Design the piece that joins a quadcopter's flight camera to the right wall of its nose. It must damp vibration, and let the pilot tilt the camera by hand from level to at least 40 degrees up and lock it there.

Datum: the tilt axis. Forward and up are positive, in mm.

The camera's side has two M2 threads 4 deep: one on the axis, one at (0.7, −5.5) when level. The flat part of that side then reaches from −7 to 3.5 forward and from −10 to 4 up. The wall's inner face is 0.8 outside the camera's side. The wall is 5.5 thick, and its window has corners at (12.8, −3), (6, 8.5), (−5.5, 8.5), (−12.3, −3), (−5.5, −14.5) and (6, −14.5), with 1.7 radii. Screw heads, 3.8 across and 2 high, must stay inside the wall's outer face.

The camera weighs 7 g, but crashes come nose first. One per craft, 2,000 a year.

Damping and a firm hold both come from squeezed TPU, moulded to size. A boss 3 mm thick reaches 2.2 mm into the wall's window and is 0.1 mm larger all round. At the front it would touch nothing if it simply followed its shorter nose, so two lugs reach the window's front flanks and stop the camera from sliding forward.

A rim, wider than the window above, below and behind, lies against the wall's inner face. It is 0.95 mm thick in a 0.8 mm gap. The camera's flat side ends 1 mm or more inside the window's edge, so the rim is not pinched between the two: the camera pushes the boss 0.15 mm outward, and the TPU between camera and rim bends, which takes out side play.

One M2 screw turns in a 2.1 mm hole on the tilt axis. The other runs in a curved slot of 5.5 mm radius that covers 45 degrees; its ends are the stops. Tightening both screws locks the tilt by friction. With 6 mm screws, 3 mm of thread enters the camera, and the heads end 1.3 mm inside the wall's outer face.

The part in CadQuery (millimetres):

```python
"""Right camera insert, drawn as the left one and mirrored.

The coordinates are the craft's: the nose points to -x, the right side is +y, z is up, and the tilt axis runs along y through x = -92, z = 28.5. The cage is the nose's two walls.
"""

from math import cos, radians, sin
import cadquery as cq

CAGE_IN = 10.3
CAGE_R = 1.7
CAGE_HEX = [(-104.8, 25.5), (-98, 37), (-86.5, 37), (-79.7, 25.5), (-86.5, 14), (-98, 14)]
CAMERA_W = 19
CAMERA_Z = 25.5
PIVOT, LOCK_R, LOCK_ANGLE, TILT = (-92, 28.5), 5.5, 7, 45
INSERT_T, INSERT_RIM, INSERT_GRIP, RIM_SQUEEZE = 3, 1.8, 0.1, 0.15  # the boss is so much larger all round than the window, the rim so much thicker than its gap
INSERT_NOSE = [(-95.5, 14), (-101.3, 25.5), (-95.5, 37)]
INSERT_LUG = 0.22  # the share of the window's two front flanks that the stop lugs bear on


def outline(points, radius, y):
    """A polygon with round corners; a third number in a point is that corner's own radius."""
    wire = cq.Wire.makePolygon([cq.Vector(p[0], -y, p[1]) for p in points], close=True)
    for x, z, *own in points:
        here = cq.Vector(x, -y, z)
        corner = min(wire.Vertices(), key=lambda v: (v.Center() - here).Length)
        wire = wire.fillet2D(own[0] if own else radius, [corner])
    return left(y).add(wire).toPending()


def polar(r, angle, centre=(0, 0)):
    return centre[0] + r * cos(radians(angle)), centre[1] + r * sin(radians(angle))


def toward(a, b, share):
    return tuple(p + (q - p) * share for p, q in zip(a, b))


def left(y):
    """The upright plane at y to the left of the centre line, with (x, z) for coordinates; it faces left."""
    return cq.Workplane("XZ", origin=(0, -y, 0))


def make_left_camera_insert():
    """Pressed into the cage's window, on all six of its flanks: two lugs reach round the front corners. The ends of the curved slot are the camera's stops."""
    front, upper, *_, lower = CAGE_HEX
    nose = INSERT_NOSE[1]
    lugs = [
        (*toward(lower, front, INSERT_LUG), 0.7),
        (*toward(INSERT_NOSE[0], nose, INSERT_LUG + 0.1), 0.7),
        nose,
        (*toward(INSERT_NOSE[2], nose, INSERT_LUG + 0.1), 0.7),
        (*toward(upper, front, INSERT_LUG), 0.7),
    ]
    boss = (
        outline(lugs + CAGE_HEX[1:], CAGE_R, CAMERA_W / 2)
        .offset2D(INSERT_GRIP)
        .extrude(INSERT_T)
        .faces("<Y")
        .edges()
        .chamfer(0.4)
    )

    rim = [(x + INSERT_RIM, z + INSERT_RIM * (z - CAMERA_Z) / (upper[1] - CAMERA_Z)) for x, z in CAGE_HEX[2:5]]
    flange = outline(INSERT_NOSE + rim, CAGE_R, CAMERA_W / 2).extrude(CAGE_IN - CAMERA_W / 2 + RIM_SQUEEZE)

    holes = (
        left(CAMERA_W / 2)
        .pushPoints([PIVOT])
        .circle(1.05)
        .pushPoints([polar(3.4, angle, PIVOT) for angle in (-35, 170)])
        .circle(0.6)
        .extrude(INSERT_T)
    )

    start, middle, end = (-90 - LOCK_ANGLE - TILT * share for share in (0, 0.5, 1))
    inner, outer = LOCK_R - 2.1 / 2, LOCK_R + 2.1 / 2
    slot = (
        left(CAMERA_W / 2)
        .moveTo(*polar(outer, start, PIVOT))
        .threePointArc(polar(outer, middle, PIVOT), polar(outer, end, PIVOT))
        .tangentArcPoint(polar(inner, end, PIVOT), relative=False)
        .threePointArc(polar(inner, middle, PIVOT), polar(inner, start, PIVOT))
        .tangentArcPoint(polar(outer, start, PIVOT), relative=False)
        .close()
        .extrude(INSERT_T)
    )
    return boss.union(flange).cut(holes).cut(slot)


part = make_left_camera_insert()

result = part.mirror("XZ")
```
